- Top plate of a sack gripper's frame, under a robot's tool flange. Datum: the flange's axis and face; x forward.
- Flange: 63 mm recess, 6 mm deep; six M8 threads on a 100 mm circle; an 8 mm dowel at x 50 that stands out 10 mm.
- A 56 mm rotor passes through the middle. It has a flat 25 mm behind the axis, and this plate must turn it.
- Side plates: 184 mm apart, screwed on with M6 at x -89 and 111, 7.5 mm below the face.
- Front plate: at x 137, M6 at 65 mm to each side, 7.5 mm below the face.
- Four sprung rods with 28 mm heads, at 75 and 58 mm from the axis, strike the underside at full stroke.
- Load: 500 N, with a camera mast on the front plate.
- 200 a year.

The side and front plates screw into this plate's edges, and that sets its thickness: at 15 mm an M6 thread has 4.5 mm of metal above and below it. For 500 N this is ample. The outline, 252 x 184 mm, brings three edges to their neighbours and covers all four rod heads.

I mill it from 6061-T6 plate, because a spigot has to stand on top. It is 62.94 mm across and 4 mm high, enters the flange's recess and centres the tool; an 11 mm deep hole takes the dowel, which sets the angle. The six M8 screws pass through from below. The middle hole leaves 0.8 mm round the rotor, and its flat side lies 0.1 mm from the rotor's, so it carries the rotor round with little play. The two corners beside that flat are rounded to 6 mm, which leaves 0.1 mm there too; at 10 mm they would touch the edges of the rotor's flat, with no gap at all, and the plate could jam on the rotor. The plate is anodised against wear.

CAD program (FreeCAD, mm):

```python
"""Tool plate. Z = 0 is its underside; the flange's face lies at z = 15."""

import math
import FreeCAD as App
import Part
from FreeCAD import Vector

PLAY = 0.06  # on the diameter, off every spigot and journal
PITCH = {3: 0.5, 4: 0.7, 5: 0.8, 6: 1, 8: 1.25, 10: 1.5, 12: 1.75, 16: 2, 20: 2.5, 25: 1.5, 30: 1.5}
TAP_DRILL = {3: 2.5, 4: 3.3, 5: 4.2, 6: 5, 8: 6.8, 10: 8.5, 12: 10.2, 16: 14, 20: 17.5, 25: 23.5, 30: 28.5}
CLEAR = {3: 3.4, 4: 4.5, 5: 5.5, 6: 6.6, 8: 9, 10: 11, 12: 13.5, 16: 17.5, 20: 22}


def polar(radius, angle, x=0, y=0):
    return x + radius * math.cos(math.radians(angle)), y + radius * math.sin(math.radians(angle))


def ring(d, count, start=None):
    """Points on a pitch circle, half a step off the X axis unless start is given."""
    return [polar(d / 2, (180 / count if start is None else start) + k * 360 / count) for k in range(count)]


def grid(long, wide, x=0, y=0):
    """The corners of a rectangle, or two points if one side is 0."""
    return sorted({(x + i * long / 2, y + j * wide / 2) for i in (-1, 1) for j in (-1, 1)})


def drill_depth(d, depth):
    """How deep the full diameter of the drill goes."""
    return depth + 3 * PITCH[d]


def tap(point, direction, d, depth):
    """A blind tapped hole: the thread and its deeper core."""
    return [
        Part.makeCylinder(d / 2, depth, point, direction),
        Part.makeCylinder(TAP_DRILL[d] / 2, drill_depth(d, depth), point, direction),
    ]


UNION_D = 56
FLANGE_RECESS = 63
FLANGE_SCREWS = ring(100, 6)
FLANGE_DOWEL = [(50, 0)]
FRAME_LONG = 252
FRAME_WIDE = 184
FRAME_X = 11
DECK = 15
FRAME_FRONT = FRAME_X + FRAME_LONG / 2
TOOL_SPIGOT = 4
EDGE_PITCH, NOSE_SCREWS, ROTOR_FLAT = 200, grid(130, 0), 25
EDGE_SCREWS = grid(EDGE_PITCH, 0, FRAME_X)

EDGE_CUTS = []
for x, _ in EDGE_SCREWS:  # cheek screws
    for side in (1, -1):
        EDGE_CUTS += tap(Vector(x, side * FRAME_WIDE / 2, DECK / 2), Vector(0, -side, 0), 6, 14)
for y, _ in NOSE_SCREWS:  # front screws
    EDGE_CUTS += tap(Vector(FRAME_FRONT, y, DECK / 2), Vector(-1, 0, 0), 6, 14)

TOOL_PLATE_CUTS = [Part.makeCylinder(CLEAR[8] / 2, DECK, Vector(x, y, 0)) for x, y in FLANGE_SCREWS]
TOOL_PLATE_CUTS += [Part.makeCylinder(8.05 / 2, 11, Vector(x, y, DECK - 11)) for x, y in FLANGE_DOWEL]  # dowel


def rotor_hole():
    """Its flat turns the rotor of the union."""
    radius = UNION_D / 2 + 0.8
    flat = -ROTOR_FLAT - 0.1
    corner = 6  # clears the edges of the rotor's flat by 0.1

    # centre of the upper corner's arc, tangent to the flat and the circle
    cx = flat + corner
    cy = math.sqrt((radius - corner) ** 2 - cx ** 2)
    angle = math.atan2(cy, cx)
    middle = (angle + math.pi) / 2
    on_circle = Vector(radius * math.cos(angle), radius * math.sin(angle), 0)
    on_arc = Vector(cx + corner * math.cos(middle), cy + corner * math.sin(middle), 0)
    on_flat = Vector(flat, cy, 0)

    def below(p):
        return Vector(p.x, -p.y, 0)

    edges = [
        Part.Arc(on_circle, Vector(radius, 0, 0), below(on_circle)).toShape(),
        Part.Arc(below(on_circle), below(on_arc), below(on_flat)).toShape(),
        Part.LineSegment(below(on_flat), on_flat).toShape(),
        Part.Arc(on_flat, on_arc, on_circle).toShape(),
    ]
    return Part.Face(Part.Wire(edges))


deck = Part.makeBox(FRAME_LONG, FRAME_WIDE, DECK, Vector(FRAME_X - FRAME_LONG / 2, -FRAME_WIDE / 2, 0))
spigot = Part.makeCylinder((FLANGE_RECESS - PLAY) / 2, TOOL_SPIGOT, Vector(0, 0, DECK))
deck = deck.fuse(spigot).removeSplitter()
deck = deck.cut(rotor_hole().extrude(Vector(0, 0, DECK + TOOL_SPIGOT)))
deck = deck.cut(TOOL_PLATE_CUTS + EDGE_CUTS)

result = deck
Part.show(result)
```
